This member closes one end of the deck frame on a tracked load carrier; with two per machine, 400 are made a year. It is welded between two side members 30 mm high and 740 mm apart, and onto two bearers, each 40 mm wide, centred 200 mm either side of its middle. The deck sheet lies on top and is held by one M6 screw at the middle. At the rear end only, a switch panel hangs on the face toward the machine's middle, from four M6 screws at mid-height, 75 and 150 mm either side of the middle. In loading, 150 kg may come down on a deck corner, 385 mm from the middle. It works outdoors, in rain and mud.

The corner load sizes it. From the bearer's outer edge, 220 mm out, 1.47 kN has a lever of 165 mm, which makes 243 N m. A 30 x 30 x 2 mm square tube in S235 takes that at about 130 MPa, against a yield of 235, and its height matches the side members, so the sheet lies flat.

It is sawn to 740 mm and drilled. The wall is too thin for threads, so each screw gets a 9 mm hole, lightly countersunk, for a blind rivet nut: one in the top and four in the inner face. The holes go through the near wall only.

Only the rear tube carries the panel, but both are drilled the same way. That costs four spare holes in the front tube and saves a second part that could be welded in at the wrong end. But the spare holes let spray in, and without a drain water could stand 8.5 mm deep in the tube, up to their lower edge, and rust it from within. So an 8 mm hole goes through the bottom wall at the middle, where the corner load bends the tube only half as much as at the bearer.

The model, in build123d:

```python
"""Deck end tube. The front and rear tubes are drilled alike, so that either can take the switch panel.

x runs along the tube from its middle, z points up, and -y points toward the machine's middle.
"""

from build123d import *

X, Y, Z = Vector(1, 0, 0), Vector(0, 1, 0), Vector(0, 0, 1)
DECK_W = 800
DECK_TUBE = dict(w=30, h=30, wall=2, r=3)
CROSS_TUBE_L = DECK_W - 2 * DECK_TUBE["w"]
RIVET_NUT_D = 9
RIVET_NUT_HEAD = 10
RIVET_NUT_L = 14
DRAIN_D = 8  # lets out the spray that enters by the front tube's spare holes
PANEL_SCREW_YS = (-150, -75, 75, 150)


def place(origin, z_dir=Z, x_dir=X):
    return Location(Plane(origin, x_dir=x_dir, z_dir=z_dir))


def tube_section(w, h, wall, r):
    with BuildSketch(Plane.YZ) as section:
        RectangleRounded(w, h, r)
        RectangleRounded(w - 2 * wall, h - 2 * wall, r - wall, mode=Mode.SUBTRACT)
    return section.sketch


with BuildPart() as tube:
    extrude(tube_section(**DECK_TUBE), CROSS_TUBE_L / 2, both=True)
    with Locations((0, 0, DECK_TUBE["h"] / 2), *[place((x, -DECK_TUBE["w"] / 2, 0), -Y) for x in PANEL_SCREW_YS]):
        CounterSinkHole(RIVET_NUT_D / 2, RIVET_NUT_HEAD / 2, RIVET_NUT_L, 90)
    Cylinder(DRAIN_D / 2, DECK_TUBE["h"], align=(Align.CENTER, Align.CENTER, Align.MAX), mode=Mode.SUBTRACT)  # through the bottom wall only

result = tube.part
```
